The upright at the end of a riding platform carries the control head, and the guardrail is welded to it. z is measured from the deck, y across from the mast's middle.
- Stands on a foot plate whose top is at z 8.
- A 35 mm square neck joins at the top and leans 35 degrees forward; the two axes meet at z 925.
- Two cables, 7 and 5 mm, run up inside.
- The thinner one enters at the front through a grommet for an 8 mm hole, at y -7, z 18.
- A tool box is held at the front by a 4.8 mm blind rivet at y 0, z 778.
- Guardrail load: 300 N at z 865, any way.
- 200 a year; humid air.

A square tube gives flat faces for rail, box and neck, and a dry way for the cables. To meet the neck it is 35 mm outside. The wall is 2 mm, which leaves 31 mm inside.

If the mast took the whole rail load alone, the section at the cable hole would see 300 N x 847 mm = 254 N m. With the hole taken off, it has 2,200 mm³, so about 115 MPa. S235 does that.

The top is sawn at 17.5 degrees, half the neck's lean, so both cut faces are alike and close without a gap. Rivet hole and cable hole go through the front wall only; the back stays whole. The tube is powder coated with the guardrail once everything is welded.

CAD program (CadQuery, mm):

```python
"""Mast."""

import math
import cadquery as cq


def sin(degrees):
    return math.sin(math.radians(degrees))


def cos(degrees):
    return math.cos(math.radians(degrees))


RIVET_HOLE = 5
MAST = 35
MAST_WALL = 2
MAST_TOP = 925
NECK_LEAN = 35
FOOT_T = 8
BOX_BEARER_Z = 830
TOOLBOX_RIVETS = [(-108, BOX_BEARER_Z), (108, BOX_BEARER_Z), (0, 778)]
LEAD_HOLE, LEAD_AT = 8, (-7, 18)  # the foot switch's way into the mast


def hollow(w, h, wall, length, z=0):
    """Rectangular tube to EN 10305-5."""
    plane = cq.Workplane("XY", origin=(0, 0, z))
    outside = plane.rect(w, h).extrude(length).edges("|Z").fillet(1.5 * wall)
    inside = (
        plane.rect(w - 2 * wall, h - 2 * wall)
        .extrude(length)
        .edges("|Z")
        .fillet(0.5 * wall)
    )
    return outside.cut(inside)


neck = cq.Plane(
    origin=(0, 0, MAST_TOP),
    xDir=(0, 1, 0),
    normal=(sin(NECK_LEAN / 2), 0, cos(NECK_LEAN / 2)),
)
above_neck = cq.Workplane(neck).rect(3 * MAST, 3 * MAST).extrude(2 * MAST)
rivet_holes = (
    cq.Workplane("YZ").pushPoints(TOOLBOX_RIVETS[2:]).circle(RIVET_HOLE / 2).extrude(MAST)
)
lead_hole = cq.Workplane("YZ").pushPoints([LEAD_AT]).circle(LEAD_HOLE / 2).extrude(MAST)

mast = (
    hollow(MAST, MAST, MAST_WALL, MAST_TOP + MAST, z=FOOT_T)
    .cut(above_neck)
    .cut(rivet_holes)
    .cut(lead_hole)
)

result = mast
```
